A cleaning robot needs a cover round the lower front of its frame, 100 a year, to keep feet and fly away from wheels and nozzle. Datum: drive axle x = 0, centreline, floor. The wheels are 200 mm across with outer faces at y ±245. The frame offers M5 threads at z 327, at x -100 and 105 on faces at y ±238.8, and at y ±110 on a face at x -218.8; one more on each side is at x 121, z 222. The body above starts at z 342 and the next side panels at x 130. A floating nozzle, wider than the nose, rises to z 75 below the cover's front. Safety scanners at (-184,±214) look ahead and outwards between z 170 and 212 and must see freely. Knocks from shoes and trolleys are usual.

One wrap from wheel to wheel avoids seams at the nose. It is 1.2 mm DC01, laser cut, folded and powder coated, and reaches from z 70 to 340.

Both front corners are cut at 45° by 80 mm, which takes four plain folds and no rolling. Above z 144 the corners are open: the sheet ends at y ±173, just past the front folds, and the sides start at x -128, so the scanners look out over the edge. Ahead of the axle the lower edge is raised to z 78, 3 mm above the nozzle at full rise.

The wheel arches have a radius of 115 mm, 15 mm clear of the tyre. They leave a strip only 13 mm wide behind each wheel, so the screw at z 222 holds the sheet just above it, and a second one at x 121, z 90 holds its foot. Hung from the upper screw alone, the strip would be too weak for a shoe: at z 130 it is 17 mm wide, and at 200 N/mm² a push of only 14 N on its foot, 60 mm lower, would bend it for good. The frame's designer is therefore asked for a 2.5 mm steel angle behind each strip: its web at x 109, welded to the frame's leg and 9 mm clear of the tyre, and its face at y ±238.8, from x 109 to 128 and z 75 to 190, with an M5 thread at x 121, z 90. Only the lowest 5 mm of the strip then stand free; they are 16 mm wide and take 150 N at the very edge. The sides end at x 128, for a 2 mm seam. Screw holes are 6 mm for M5, and exposed edges are broken by 0.3 mm.

The model, in CadQuery:

```python
"""Front skirt. z = 0 is its lower edge, 70 mm above the floor."""

import math
import cadquery as cq

HALF_WIDTH = 250
CHASSIS_Z = 342
COVER_T, COVER_R = 1.2, 2
EDGE_BREAK, BLANK_R = 0.3, 0.8  # on the cut edges and corners of the panels that a hand meets
CLEAR = {3: 3.4, 4: 4.5, 5: 5.5, 6: 6.6, 8: 9}  # ISO 273, medium
TUBE = 30
FLOOR_Z = 70
RAIL_Z = CHASSIS_Z - TUBE / 2
STAY_XS = (109, 524)
STAY_Z = 222
STAY_HOLES = (12, 31)
SKIRT_Y = 240
SKIRT_FRONT = -220
SKIRT_TOP = 340
SKIRT_CORNER = 80
NOZZLE_RELIEF = 8
ARCH_R, SEAM_X, SEAM = 115, 129, 2
SCANNER_NOTCH_X, SCANNER_NOTCH_Y, SCANNER_NOTCH_Z = -128, 173, 144
SKIRT_SCREW_XS = (-100, 105)
STRIP_SCREW_Z = 90  # holds the foot of the narrow strip behind each wheel
END_SCREW_YS = (-110, 110)
WHEEL_D = 200
AXLE_Z = WHEEL_D / 2
SIDES = (-1, 1)


def bent_block(half_plan, r):
    """A block as high as the skirt, symmetrical about y = 0, with its upright edges rounded except at the open end."""
    plan = half_plan + [(x, -y) for x, y in reversed(half_plan)]
    return (
        cq.Workplane("XY")
        .polyline(plan)
        .close()
        .extrude(SKIRT_TOP - FLOOR_Z)
        .edges("|Z and (not >X)")
        .fillet(r)
    )


STAY_SCREW_XS = [STAY_XS[0] + STAY_HOLES[0], *(x + STAY_HOLES[1] for x in STAY_XS)]

end, shoulder, t = SEAM_X - SEAM / 2, SKIRT_Y - SKIRT_CORNER, COVER_T
notch = SCANNER_NOTCH_Z - FLOOR_Z
setback = t * math.tan(math.radians(22.5))

# the folded sheet
outside = [(end, SKIRT_Y), (SKIRT_FRONT + SKIRT_CORNER, SKIRT_Y), (SKIRT_FRONT, shoulder)]
inside = [
    (end, SKIRT_Y - t),
    (SKIRT_FRONT + SKIRT_CORNER + setback, SKIRT_Y - t),
    (SKIRT_FRONT + t, shoulder - setback),
]
skirt = bent_block(outside, COVER_R + t).cut(bent_block(inside, COVER_R))

# nozzle relief and scanner notches
skirt = skirt.cut(
    cq.Workplane("XY")
    .box(-2 * SKIRT_FRONT, 2 * HALF_WIDTH, NOZZLE_RELIEF, centered=(True, True, False))
    .translate((SKIRT_FRONT, 0, 0))
)
edge_x = SKIRT_FRONT + SCANNER_NOTCH_Y - shoulder
for s in SIDES:
    skirt = skirt.cut(
        cq.Workplane("XY", origin=(0, 0, notch))
        .polyline([
            (edge_x - 10, s * (SCANNER_NOTCH_Y + 10)),
            (edge_x + 10, s * (SCANNER_NOTCH_Y - 10)),
            (SCANNER_NOTCH_X, s * SCANNER_NOTCH_Y),
            (SCANNER_NOTCH_X, s * 2 * HALF_WIDTH),
        ])
        .close()
        .extrude(SKIRT_TOP)
    )

# the blank's corners are the only edges as long as the sheet is thick
skirt = skirt.edges().filter(lambda e: abs(e.Length() - t) < 0.01).fillet(BLANK_R)

# both rims of each cut, without the lines where the bends begin and end
bend_lines = skirt.faces("%CYLINDER").edges("|Z").vals()
skirt = (
    skirt.edges()
    .filter(lambda e: abs(e.Length() - t) > 0.01 and not any(e.isSame(b) for b in bend_lines))
    .chamfer(EDGE_BREAK)
)

# screw holes stay square
side_spots = [(x, RAIL_Z - FLOOR_Z) for x in SKIRT_SCREW_XS]
side_spots += [(STAY_SCREW_XS[0], z - FLOOR_Z) for z in (STAY_Z, STRIP_SCREW_Z)]
skirt = skirt.cut(
    cq.Workplane("XZ")
    .pushPoints(side_spots)
    .circle((CLEAR[5] + 0.5) / 2)
    .extrude(HALF_WIDTH, both=True)
)
skirt = skirt.cut(
    cq.Workplane("YZ", origin=(SKIRT_FRONT, 0, 0))
    .pushPoints([(y, RAIL_Z - FLOOR_Z) for y in END_SCREW_YS])
    .circle((CLEAR[5] + 0.5) / 2)
    .extrude(10, both=True)
)

# the wheel arches, with their rims broken alike
arch = [
    (0, t),
    (ARCH_R + EDGE_BREAK + t, t),
    (ARCH_R, -EDGE_BREAK),
    (ARCH_R, EDGE_BREAK - t),
    (ARCH_R + EDGE_BREAK + t, -2 * t),
    (0, -2 * t),
]
for s in SIDES:
    skirt = skirt.cut(
        cq.Workplane("XY", origin=(0, 0, AXLE_Z - FLOOR_Z))
        .polyline([(r, s * (SKIRT_Y + y)) for r, y in arch])
        .close()
        .revolve(360, (0, 0, 0), (0, 1, 0))
    )

result = skirt
```
